A tall robot has a sprung slider at each drive wheel. To steady the body sideways, this part must resist one slider rising more than the other, yet let both rise together.

Datum: middle of the wheel axle; x forward, y left, z up, in mm.

- Sliders: inner faces at y = ±128, 40 thick. Each has a cross bore at x = 20, z = −15, made to suit the part, and moves ±10 in z.
- Supports: two open jaws, 20 wide, at x = 90, y = ±62, z = −15, also made to suit. The part may turn and slide in them.
- Resistance: 15 to 30 N for each mm of difference.
- Room: a wall at x = 36 reaches out to y = ±78. Posts of 16 diameter stand at x = 70, y = ±112.
- Indoors; 100 a year.

A bar that twists between its supports resists only a difference, which is what is asked. One rod, bent flat into a wide U with turned-out ends, does it without joints.

The cross length lies at x = 90. Its arms run back at y = ±92, between wall and posts, and the ends turn outward 14 mm into the sliders' bores. All four bends have a 16 mm radius.

The arms are 70 mm long and the cross length 184 mm. At 8 mm diameter, twist alone gives about 35 N/mm. Bending of arms and ends softens that to an estimated 21 N/mm, still to be measured.

At the full 20 mm of difference the ends carry 420 N. At the jaws, bending is 420 × 73 / 50.3 = 610 N/mm² and torsion 290 N/mm², together about 790 N/mm². Mild steel would stay bent, so it is spring steel, blackened against rust.

The model, in FreeCAD:

```python
"""Roll bar. Its centre line is drawn on z = 0, which lies 15 below the wheel axle; x and y are as in the brief."""

import FreeCAD as App
import Part
from FreeCAD import Vector

BAR_D = 8
BAR_BEND = 16
BAR_X = 90
BAR_ARM_Y = 92
BAR_END = (20, 142)


def symmetric(*half):
    """The corners of the left half, and their mirror images."""
    return [*half, *((x, -y) for x, y in reversed(half))]


def rounded_path(points, r):
    """A wire through the points, with its square corners rounded to r."""
    points = [Vector(x, y, 0) for x, y in points]
    edges = []
    start = points[0]
    for before, corner, after in zip(points, points[1:], points[2:]):
        a = corner + (before - corner).normalize() * r
        b = corner + (after - corner).normalize() * r
        centre = a + b - corner
        middle = centre + (corner - centre).normalize() * r
        edges.append(Part.LineSegment(start, a).toShape())
        edges.append(Part.Arc(a, middle, b).toShape())
        start = b
    edges.append(Part.LineSegment(start, points[-1]).toShape())
    return Part.Wire(edges)


BAR_CORNERS = symmetric(BAR_END, (BAR_END[0], BAR_ARM_Y), (BAR_X, BAR_ARM_Y))
ROLL_BAR = rounded_path(BAR_CORNERS, BAR_BEND)

profile = Part.Wire(Part.makeCircle(BAR_D / 2, Vector(*BAR_END, 0), Vector(0, -1, 0)))
bar = ROLL_BAR.makePipeShell([profile], True, False)

result = bar
Part.show(result)
```
